- Purpose: leads wires through the hollow motor shaft of a robot's elbow, turns with the joint's output, and carries the output's encoder hub at its far end.
- Datum: the outer end of the output flange's boss; distances run inward along the axis.
- Boss: 19.0 mm bore, from 0 to 10 mm; it must hold the tube firmly.
- Motor shaft: 20 mm bore, from 10.5 to 104.5 mm, turning at up to 3,030 rpm.
- Guide bush in the circuit board: 18.56 mm bore, from 108.1 to 109.3 mm.
- Encoder hub: 18.52 mm bore from 109.6 to 116.8 mm, then a 16 mm mouth. It must be able to slide 0.5 mm outward along the tube, toward the boss, for setting; a gauge on the circuit board fixes its distance from the board. Its M2 set screw points at the axis, 114.5 mm in.
- Wires and their plugs pass through, and the wires twist inside.
- Fitted from the outer end. 5,000 a year.

The tube stands in a 10 mm seat and must run true more than 100 mm away, next to the encoder. So I turn it from drawn 6061-T6 tube, with seat and shank cut in one chucking.

The seat is 19.04 mm across for a press in the 19.0 mm boss. A collar, 22 mm across and 1.5 mm thick, stops it. The rest is 18.5 mm, so it slides through the boss without scraping and leaves 0.75 mm all round inside the spinning shaft. Only at the shaft's outer end, where a 1 mm cone leads up to the seat, is the gap 0.6 mm.

The bore is 16 mm, the same as the hub's mouth, so plugs meet no step. That leaves a 1.25 mm wall. The tube ends at 116.3 mm, 0.5 mm short of the hub's inner step, which gives the hub its setting travel. The guide bush doesn't limit it: the gauge sets the hub 1.5 mm above the board, and the bush, which sits in the board, stands 1.2 mm above it. So 0.3 mm stays between them wherever the board lies along the tube.

For the set screw I mill a flat 0.25 mm deep over the last 4 mm. Its burr then stays below the round surface, and the hub can be drawn off again.

The model, in CadQuery:

```python
"""Medium cable tube. The brief's datum, the outer end of the boss, lies at z = -70; z runs inward."""

import cadquery as cq

TOOTH = 1.5
PLATE_FLANGE, PLATE_SPIGOT = 4, 3.5  # rear plate
BOARD = 1.6
BOARD_POST = 13
RING = 3
READER = 1.5
COLLAR = 4.2
SETTING, SET_FLAT, SET_FLAT_L = 0.5, 0.25, 4  # how far the tube's end lets the encoder hub slide toward the boss, and the tube's flat for the hub's screw
TUBE_STEP = 0.25
TUBE_COLLAR = 1.5
PRESS = 0.02


class HEAVY:
    seal_w, tube, way = 4, 9.5, 8


class MEDIUM:
    """A joint's own frame: origin where its axis meets the port's, z toward the cap, the port along x. Stacks up the inside from the output."""
    face = -68.5
    ring_z, ring_w, bearing_w, brim_w, web = -56, 10, 21, 3, 8
    shaft, stack, coil = HEAVY, 19, 4

    bearing_z = ring_z + ring_w
    brim_z = bearing_z + bearing_w
    web_z = brim_z + brim_w
    floor_z = web_z + web
    stack_z = floor_z + 1.5 + coil
    lead_z = stack_z + stack + coil
    barrel_z = lead_z + 1.5 + PLATE_SPIGOT
    plate_z = barrel_z + PLATE_FLANGE
    board_z = plate_z + BOARD_POST
    deck_z = board_z + BOARD
    boss_z = face - TOOTH
    tube_z = deck_z + READER + RING + COLLAR - SETTING


def cable_tube_section(j):
    """Turns with the output, carries its encoder ring and keeps the wires off the motor shaft. It is pressed through the flange's boss up to its collar."""
    s, end = j.shaft, j.boss_z - TUBE_COLLAR
    collar, seat, shank, lead = s.tube + TUBE_COLLAR, s.tube + PRESS, s.tube - TUBE_STEP, j.ring_z - s.seal_w
    return [
        (s.way, end + 0.5), (s.way + 0.5, end),
        (collar, end), (collar, j.boss_z),
        (seat, j.boss_z), (seat, lead), (shank, lead + 1),
        (shank, j.tube_z - 0.3), (shank - 0.3, j.tube_z),
        (s.way + 0.3, j.tube_z), (s.way, j.tube_z - 0.3),
    ]


j = MEDIUM

flat = (
    cq.Workplane("XY")
    .box(1, 2 * j.shaft.tube, SET_FLAT_L)
    .translate((SET_FLAT + TUBE_STEP - j.shaft.tube - 0.5, 0, j.tube_z - SET_FLAT_L / 2))
)

result = (
    cq.Workplane("XZ")
    .polyline(cable_tube_section(j))
    .close()
    .revolve(360, (0, 0, 0), (0, 1, 0))
    .cut(flat)
)
```
